- Driven wheel of a 30:1 worm gear. Datum: the wheel's axis and mid-plane.
- Worm: hardened steel, single start, right hand, axis 65 away at right angles. Pitch diameter 36.7, outside 42.7, root 29.2, lead 9.456, pressure angle 20°.
- Shaft seat 27.04, with a Woodruff key 6.35 wide standing 3.2 proud.
- A shaft collar and a spacer, both 31.75 outside, clamp the hub at ±14.
- The wheel enters the case through a 112 opening.
- Load: 90 N·m at 58 rpm, either direction, for whole shifts.
- It dips in gear oil that may pass 100 °C.
- 4,000 a year.

Sliding under load against hardened steel calls for phosphor bronze. The blank is centrifugally cast, turned and broached, and the 30 gaps are then milled on an indexer.

The tooth force is 2 x 90 / 0.0903 = 1,990 N. To spread it, flanks and roots wrap the worm, so the teeth touch along lines across the 24 face. The flanks are eased by 0.02 at the ends of the teeth, and the gaps are cut 0.3 wide of the thread for backlash. The root lies 1.0 beyond the worm's tip.

The outside is 101.5, which passes the 112 opening, with a throat of 99.3. The teeth are 7 deep at mid-face, and beside the web the rim under them is about 11 deep. Recesses on both sides thin the web to 16 and save bronze.

The hub is 28 long and 46 across, with 6 of metal over the keyway. The 27 bore gives a 0.04 press, which helps the key.

The model, in CadQuery:

```python
"""Worm wheel."""

import math
import cadquery as cq

MODULE, TEETH, PRESSURE_ANGLE, SHIFT = 3, 30, 20, 0.5  # normal module
WORM_PITCH_D = 36.7
BACKLASH = 0.3
WHEEL_FACE, WHEEL_WEB, WHEEL_RIM_D, WHEEL_HUB_D, WHEEL_HUB = 24, 16, 68, 46, 28
THROAT, WHEEL_BEVEL, CROWN = 1.1, 2, 0.02  # CROWN eases the flanks at the ends of the teeth
LEAD_ANGLE = math.degrees(math.asin(MODULE / WORM_PITCH_D))
LEAD = math.pi * MODULE / math.cos(math.radians(LEAD_ANGLE))
WHEEL_PITCH_D = TEETH * LEAD / math.pi
WORM_D = WORM_PITCH_D + 2 * MODULE
THROAT_D = WHEEL_PITCH_D + 2 * (1 + SHIFT) * MODULE
CENTRES = round((WORM_PITCH_D + WHEEL_PITCH_D) / 2 + SHIFT * MODULE, 2)
WOODRUFF_HEIGHT = 9.5
WOODRUFF_DEPTH = 6.3
KEY_PLAY = 0.2
KEY_SLIP = 0.05
BLEND = 3
LEAD_IN = 0.5
OUT_KEY = 6.35
WHEEL_BORE = 27


def tan(degrees):
    return math.tan(math.radians(degrees))


def turned(corners):
    """A solid of revolution about z through corners (diameter, z)."""
    return (
        cq.Workplane("XZ")
        .polyline([(d / 2, z) for d, z in corners])
        .close()
        .revolve(360, (0, 0, 0), (0, 1, 0))
    )


THROAT_R, ROOT_R = CENTRES - THROAT_D / 2, WORM_D / 2 + MODULE / 3  # both about the worm's axis; the root's round lies below the worm's tip
WHEEL_D = THROAT_D + 2 * THROAT
WHEEL_RECESS = [(WHEEL_HUB_D, WHEEL_HUB / 2), (WHEEL_HUB_D + 3, WHEEL_WEB / 2), (WHEEL_RIM_D - 2, WHEEL_WEB / 2), (WHEEL_RIM_D, WHEEL_FACE / 2)]
WHEEL_KEYWAY = WHEEL_BORE / 2 - WOODRUFF_DEPTH + WOODRUFF_HEIGHT + KEY_PLAY


def wheel_flank(z, depth, side):
    """The point of a gap on +x that meets the worm at z across the wheel and at a depth from the worm's axis: there the thread's normal passes through the pitch point."""
    r, climb = math.hypot(depth, z), LEAD / (2 * math.pi)
    half = LEAD / 4 + BACKLASH / 2 + CROWN * (2 * z / WHEEL_FACE) ** 2 - (r - WORM_PITCH_D / 2) * tan(PRESSURE_ANGLE)
    place, slope = side * half + climb * math.atan(z / depth), -side * tan(PRESSURE_ANGLE) * depth / r - climb * z / r**2
    along = (CENTRES - WHEEL_PITCH_D / 2 - depth) / slope
    radius = math.hypot(CENTRES - depth, along)
    angle = math.atan2(along, CENTRES - depth) + (place - along) / (WHEEL_PITCH_D / 2)
    return cq.Vector(radius * math.cos(angle), radius * math.sin(angle), 0)


def tooth_gap():
    """Flanks and root wrap the worm, so that the teeth touch it along lines across the face."""
    sections = []
    for z in (k * (WHEEL_FACE + 1) / 6 for k in range(-3, 4)):
        foot, root = (math.sqrt(r**2 - z**2) for r in (ROOT_R - MODULE / 6, ROOT_R))
        left, right = ([wheel_flank(z, THROAT_R + (foot - THROAT_R) * k / 5, side) for k in range(6)] for side in (-1, 1))
        section = (
            cq.Workplane("XY", origin=(0, 0, z))
            .spline(left)
            .threePointArc((left[-1] + right[-1]).normalized() * (CENTRES - root), right[-1])
            .spline(right[-2::-1], includeCurrent=True)
            .close()
        )
        sections.append(section.val())
    return cq.Solid.makeLoft(sections)


# The gaps have the form that a hob of the worm's size cuts when it is fed in radially; they are milled
side = [(WHEEL_BORE, WHEEL_HUB / 2 - LEAD_IN), (WHEEL_BORE + 2 * LEAD_IN, WHEEL_HUB / 2), *WHEEL_RECESS, (WHEEL_D - 2 * WHEEL_BEVEL, WHEEL_FACE / 2), (WHEEL_D, WHEEL_FACE / 2 - WHEEL_BEVEL)]
gaps = cq.Workplane("XY").polarArray(0, 180 / TEETH, 360, TEETH).eachpoint(tooth_gap())
throat = cq.Workplane("XZ").moveTo(CENTRES, 0).circle(THROAT_R).revolve(360, (0, 0, 0), (0, 1, 0))
keyway = cq.Workplane("XY").box(WHEEL_KEYWAY, OUT_KEY + KEY_SLIP, WHEEL_HUB, centered=(False, True, True))

wheel = (
    turned(side + [(d, -z) for d, z in reversed(side)])
    .edges("%CIRCLE")
    .filter(lambda e: abs(abs(e.Center().z) - WHEEL_WEB / 2) < 1e-4)
    .fillet(BLEND)
    .cut(throat)
    .cut(gaps)
    .cut(keyway)
)

result = wheel
```
